The right wrist of a robot arm pitches on the forearm and carries the small drive that yaws the tool. Datum: the pitch axis, in the arm's middle plane, arm hanging.

- Forearm: a blade from 18 to 27 mm outboard, with flanged plain bushes of 12 mm bore that add 1 mm on each side.
- Lever: 6 mm thick, outside the blade. It must turn with the wrist. Its rod pulls with 0.9 kN, 37 mm outboard; 11 N m peak.
- Yaw drive: drum 40 mm across, output forward, mounting face 24 mm ahead, axis 26 mm below and 6 mm inboard. It reaches 35 mm behind the datum. Pilot 28 mm, six M2 on 35 mm; output 5 mm beyond the face.
- Yaw stop: the tool flange has a groove for a 3 mm pin, 22.5 mm straight above the yaw axis.

Payload 2 kg. Twenty a year.

The drive hangs below the pitch axis and the forearm stands beside it, so the bracket is an angle. A 4 mm front plate carries the drive and leaves 1 mm to its output. An arm, 8 mm thick and 20 mm high, runs back from it to the pitch axis; at that height it passes about 2 mm from the drum.

From the arm a 12 mm journal goes through the forearm's bushes and ends in a 9 mm square for the lever, with an M4 thread in its end. At peak the square sees 11 N m / (0.208 × 9³) = 73 MPa of twist, and about 70 MPa of bending from the overhung rod. 7075-T6 takes that without a steel shaft, so journal and bracket are milled in one, the journal first.

The front plate runs up from its 44 mm ring to the arm, and so has metal for the stop pin's 3 mm hole.

The model, in CadQuery:

```python
"""Wrist bracket right."""

import math
import cadquery as cq

HAND_Y, HAND_Z = -6, -26  # wrist yaw axis from the wrist pitch axis
LEAD = 0.5  # lead-in chamfer of bores and spigots
SLIP = 0.04  # play of pilots and bonded seats, off the shaft

PILOT = 28
PLATE = 4  # thickness of the link under the mounting screws
MOUNT_COUNT, MOUNT_CIRCLE = 6, 35
MOUNT_CLEAR, MOUNT_SINK, MOUNT_SINK_DEPTH = 2.2, 4.3, 2

F_RING = 44
FOREARM_Y = (18, 27)
WRIST_SQUARE, WRIST_LEVER_T = (9, 2), 6
WRIST_JOURNAL = 12
WRIST_STOP_PIN = 3
TOOL_STOP = 22.5
TAP_D, TAP_PITCH, TAP_DEPTH = 4, 0.7, 10


def tangent_point(x, y, side):
    """Where the line from (x, y) touches the ring round the wrist yaw axis."""
    r, dx, dy = F_RING / 2, x - HAND_Y, y - HAND_Z
    way = math.atan2(dy, dx) + side * math.acos(r / math.hypot(dx, dy))
    return HAND_Y + r * math.cos(way), HAND_Z + r * math.sin(way)


rear, outer, half = -24, FOREARM_Y[0] - 1, 10
front, inner = rear - PLATE, outer - 8
shoulder = FOREARM_Y[1] + 1
end = FOREARM_Y[1] + WRIST_LEVER_T + LEAD

arm = (
    cq.Workplane("XZ", origin=(0, inner, 0))
    .moveTo(front, -half)
    .lineTo(0, -half)
    .threePointArc((half, 0), (0, half))
    .lineTo(front, half)
    .close()
    .extrude(-(outer - inner))
)

# The seat of the wrist yaw module, seen from the screw heads
seat = cq.Plane(origin=(front, HAND_Y, HAND_Z), xDir=(0, 0, 1), normal=(-1, 0, 0))
plate = (
    cq.Workplane("YZ", origin=(front, 0, 0))
    .moveTo(*tangent_point(outer, -half, -1))
    .lineTo(outer, -half)
    .lineTo(outer, half)
    .lineTo(inner, half)
    .lineTo(*tangent_point(inner, half, 1))
    .threePointArc((HAND_Y, HAND_Z - F_RING / 2), tangent_point(outer, -half, -1))
    .close()
    .extrude(PLATE)
    .copyWorkplane(cq.Workplane(seat))
    .pushPoints([(0, 0)])
    .hole(PILOT, PLATE)
    .faces(">X")
    .edges(cq.selectors.RadiusNthSelector(0))
    .chamfer(LEAD)
    .copyWorkplane(cq.Workplane(seat))
    .polarArray(MOUNT_CIRCLE / 2, 180 / MOUNT_COUNT, 360, MOUNT_COUNT)
    .cboreHole(MOUNT_CLEAR, MOUNT_SINK, MOUNT_SINK_DEPTH, PLATE)
    .copyWorkplane(cq.Workplane(seat))
    .pushPoints([(TOOL_STOP, 0)])
    .hole(WRIST_STOP_PIN, PLATE)
)

# A journal, and the square that drives the lever, which is bonded on it
journal = (
    cq.Workplane("XZ", origin=(0, outer, 0))
    .circle((WRIST_JOURNAL - SLIP) / 2)
    .extrude(-(shoulder - outer))
)
square = (
    cq.Workplane("XZ", origin=(0, shoulder, 0))
    .rect(WRIST_SQUARE[0] - SLIP, WRIST_SQUARE[0] - SLIP)
    .extrude(-(end - shoulder))
    .edges("|Y")
    .fillet(WRIST_SQUARE[1])
    .faces(">Y")
    .chamfer(LEAD)
)

# The thread for the end screw is drilled two pitches deeper
thread = cq.Workplane("XZ", origin=(0, end, 0)).circle(TAP_D / 2).extrude(TAP_DEPTH)
drill = (
    cq.Workplane("XZ", origin=(0, end, 0))
    .circle((TAP_D - TAP_PITCH) / 2)
    .extrude(TAP_DEPTH + 2 * TAP_PITCH)
)

result = arm.union(plate).union(journal).union(square).cut(thread).cut(drill)
```
